An instrument's power supplies, motor driver and controller board, about 0.6 kg together, need a common support that can be wired from the rear and keeps their warmth away from the lift in front. It stands on a base plate with M4 threads 98 mm each side of the middle, 15 mm behind the rear face of a steel bar, and that bar has M4 threads 98 mm each side, nominally 85.5 mm above the plate but up to 1.5 mm out. The units are a 24 V supply (82 × 99 × 30 mm, two M3 threads 55 mm apart), a 12 V supply (51 × 62 × 28 mm, 39 mm apart), a driver (85 × 45 × 20 mm, 70 mm apart) and a 100 × 80 mm board with holes on 90 × 70 mm; the motor's cable comes from in front. Between the side covers 247 mm is free, less room for mains leads on the left, and 109 mm behind the bar. Yearly need: 40.

One upright sheet does both jobs: it carries the units on its rear and stands as a screen between them and the lift. I use 1.5 mm DC01, laser-cut and zinc plated, 210 mm wide and 235.5 mm high, which leaves about 18 mm on each side for leads.

A single fold makes a 24 mm foot, screwed to the base plate. The wall lies against the bar and is screwed there through upright slots with 1.75 mm each way, so the foot can be tightened first whatever height the bar has.

Both supplies are on the left, one above the other, where mains arrives; the driver is low on the right with the controller above it, so signals keep to their own side. The units are screwed from the front through 3.4 mm holes. The board stands on pressed-in standoffs in 4.2 mm holes, and a 12 mm hole with a grommet passes the motor's cable.

CAD program (CadQuery, mm):

```python
"""Chassis. Carries supplies, driver and controller, and keeps their heat from the lift.

Seen from the front, x runs to the right from the middle, y back and z up. The bar's rear face is at y = 308, and the part stands on the base plate at z = 0.
The heights among the constants are from the bench, 54.5 below the plate's top.
"""

import cadquery as cq

CLEARANCE = {3: 3.4, 4: 4.5, 5: 5.5, 6: 6.6, 10: 11}
STANDOFF_HOLE = 4.2
SHEET, BEND_R = 1.5, 1.5
COVER_Z = 33
BASE_T = 20
BASE_Z = COVER_Z + SHEET
BASE_TOP = BASE_Z + BASE_T
PLATE_SLOT = 3  # base plate and cross bar keep their rolled thickness, so chassis and side covers are screwed to the frame through upright slots
BAR_REAR = 308
BAR_Z = 134
PLATE_T = 12
GROMMET_HOLE = 7
CHASSIS_X, CHASSIS_TOP, CHASSIS_FOOT, CHASSIS_SCREW_X, CHASSIS_FOOT_Y = 105, 290, 332, 98, 323
CHASSIS_FACE = BAR_REAR + SHEET
CHASSIS_GROMMET = (40, 168)
SUPPLY_AT = (-49, 124)
SUPPLY_PITCH = 55
ANALOGUE_AT = (-64, 240)
ANALOGUE_PITCH = 39
DRIVER_AT = (48, 98)
DRIVER_PITCH = 70
CONTROLLER_AT = (35, 235)
CONTROLLER_HOLES = (90, 70)
SIDES = (-1, 1)


def corners(a, b, about=(0, 0)):
    return [(about[0] + i * a / 2, about[1] + j * b / 2) for i in SIDES for j in SIDES]


def unit_holes():
    """(x, z) of the screws of the 24 V supply, the analogue supply and the driver."""
    return ([(SUPPLY_AT[0], SUPPLY_AT[1] + s * SUPPLY_PITCH / 2) for s in SIDES] + [(ANALOGUE_AT[0], ANALOGUE_AT[1] + s * ANALOGUE_PITCH / 2) for s in SIDES]
            + [(DRIVER_AT[0] + s * DRIVER_PITCH / 2, DRIVER_AT[1]) for s in SIDES])


# the bent sheet: wall and foot
chassis = (
    cq.Workplane("YZ")
    .moveTo(CHASSIS_FOOT, 0)
    .lineTo(CHASSIS_FOOT, SHEET)
    .lineTo(CHASSIS_FACE + BEND_R, SHEET)
    .tangentArcPoint((CHASSIS_FACE, SHEET + BEND_R), relative=False)
    .lineTo(CHASSIS_FACE, CHASSIS_TOP - BASE_TOP)
    .lineTo(BAR_REAR, CHASSIS_TOP - BASE_TOP)
    .lineTo(BAR_REAR, SHEET + BEND_R)
    .tangentArcPoint((CHASSIS_FACE + BEND_R, 0), relative=False)
    .close()
    .extrude(CHASSIS_X, both=True)
)

# screws in the foot
chassis = (
    chassis.copyWorkplane(cq.Workplane("XY", origin=(0, 0, SHEET)))
    .pushPoints([(s * CHASSIS_SCREW_X, CHASSIS_FOOT_Y) for s in SIDES])
    .hole(CLEARANCE[4], SHEET)
)

# slots and holes in the wall, with heights from the bench
chassis = (
    chassis.copyWorkplane(cq.Workplane("XZ", origin=(0, BAR_REAR, -BASE_TOP)))
    .pushPoints([(s * CHASSIS_SCREW_X, BAR_Z + PLATE_T / 2) for s in SIDES])
    .slot2D(PLATE_SLOT + CLEARANCE[4], CLEARANCE[4], 90)
    .cutBlind(-SHEET)
    .pushPoints(unit_holes())
    .hole(CLEARANCE[3], SHEET)
    .pushPoints(corners(*CONTROLLER_HOLES, CONTROLLER_AT))
    .hole(STANDOFF_HOLE, SHEET)
    .pushPoints([CHASSIS_GROMMET])
    .hole(GROMMET_HOLE + 5, SHEET)
)

result = chassis
```
